- Holds a ball bearing's outer ring in the front shield of a small servo motor. Datum: the shaft's axis and the bearing's rear face.
- The bearing is 26 mm outside. Its rear face stands 0.15 mm proud of the shield's hub. A 14 mm shaft collar turns in the middle.
- The shield has three 2.9 mm holes on a 31 mm circle, at 0, 120 and 240 degrees, for M2.5 screws. These can only be driven from the far side, at 0.3 N m.
- Two 2.5 mm pins stand on the same circle at 60 and 300 degrees, reaching 2.4 mm behind the datum.
- Room: 41 mm diameter, 3.5 mm deep; live windings lie beyond.
- Load: 104 N from the shaft, pushing the bearing rearward.
- Motor heat up to 110 °C. 8,000 a year.

The screws come from the other side, and nuts would take 2 mm of the 3.5 mm depth, so I put the threads in the plate. That settles steel and 2.5 mm: an M2.5 thread gets five and a half turns. It is stamped from DC01, drilled and tapped in a jig, and zinc plated.

The bore is 21 mm. It covers 2.5 mm of the bearing radially and clears the turning collar by 3.5 mm all round. The outside is 38 mm, which leaves 2.25 mm of steel beyond the threads and stays inside the windings.

At 0.3 N m each screw pulls about 0.3 / (0.2 × 0.0025) = 600 N, so three hold 1800 N against a load of 104 N. Each screw tries to roll the plate over the bearing's edge, 2.5 mm further in, with 600 × 2.5 = 1500 N mm. Nothing clamps the plate at its bore, so it resists as a ring: midway between two screws it bends with 1500 / (2 × sin 60°) = 866 N mm. Two of those places have a pin hole, which leaves 8.5 - 2.6 = 5.9 mm of width, and the stress there is 866 × 6 / (5.9 × 2.5²) = 141 MPa. Soft DC01 starts to yield at about 140 MPa, so there is no margin against a slight set at the pin holes. The whole section gives way only at 140 × 5.9 × 2.5² / 4 = 1290 N mm, half as much again, so the plate keeps its grip.

Two 2.6 mm holes drop over the pins and hold the threads in line while the screws are started blind.

The part in CadQuery (millimetres):

```python
"""Bearing plate."""

import math
import cadquery as cq

DOWEL_D = 2.5
PLATE_D, PLATE_BORE, PLATE_T = 38, 21, 2.5
PLATE_SCREW_R = 15.5
PLATE_DOWEL_D = DOWEL_D + 0.1


def turned(point, degrees):
    """A point turned about the origin."""
    c, s = math.cos(math.radians(degrees)), math.sin(math.radians(degrees))
    return (point[0] * c - point[1] * s, point[0] * s + point[1] * c)


PLATE_SCREWS = [turned((PLATE_SCREW_R, 0), a) for a in (0, 120, 240)]
PLATE_DOWELS = [turned((PLATE_SCREW_R, 0), a) for a in (60, -60)]

plate = (
    cq.Workplane("XY")
    .circle(PLATE_D / 2)
    .circle(PLATE_BORE / 2)
    .extrude(PLATE_T)
)
screws = cq.Workplane("XY").pushPoints(PLATE_SCREWS).circle(2.5 / 2).extrude(PLATE_T)
dowels = cq.Workplane("XY").pushPoints(PLATE_DOWELS).circle(PLATE_DOWEL_D / 2).extrude(PLATE_T)

result = plate.cut(screws).cut(dowels)
```
